- Keeps water out where a cable fitting passes through a sheet wall, and helps by friction to keep the fitting from turning.
- Datum: the spigot's axis. The spigot has an M20 thread, 20 mm outside, and the gasket is slipped over it by hand.
- On one side is a flange 30 mm across, nearly flat; on the other the wall, with a hole of 20.2 to 20.5 mm.
- It should not show beyond the flange.
- Clamp force: about 750 N.
- Thickness: up to 2.5 mm, or the spigot gets too short for the thickest wall.
- Hosed down, sometimes under water, -25 to +80 °C.
- 300,000 a year, at the lowest cost.

A plain ring is enough, because both faces are flat and the clamp is axial. It is cut from 2 mm NBR sheet, hole and outline in one stroke of a steel-rule die, which is cheap and needs no mould. NBR suits water and this range of temperature.

The hole is 20.2 mm, so it slides over the 20 mm thread with 0.1 mm a side. The outside is 28.5 mm, 0.75 mm inside the flange's edge, which leaves room for the rubber to bulge. Round the largest hole, 20.5 mm, a land more than 3.5 mm wide remains, even off centre.

The ring's area is 317 mm², so 750 N presses it with 2.4 MPa. I expect it to give about 0.35 mm, to be tested.

The part in build123d (millimetres):

```python
"""Flat gasket."""

from build123d import *

THREAD_D = 20
GASKET_D, GASKET_T = 28.5, 2
GASKET_BORE = THREAD_D + 0.2

with BuildPart() as gasket:
    with BuildSketch():
        Circle(GASKET_D / 2)
        Circle(GASKET_BORE / 2, mode=Mode.SUBTRACT)
    extrude(amount=GASKET_T)

result = gasket.part
```
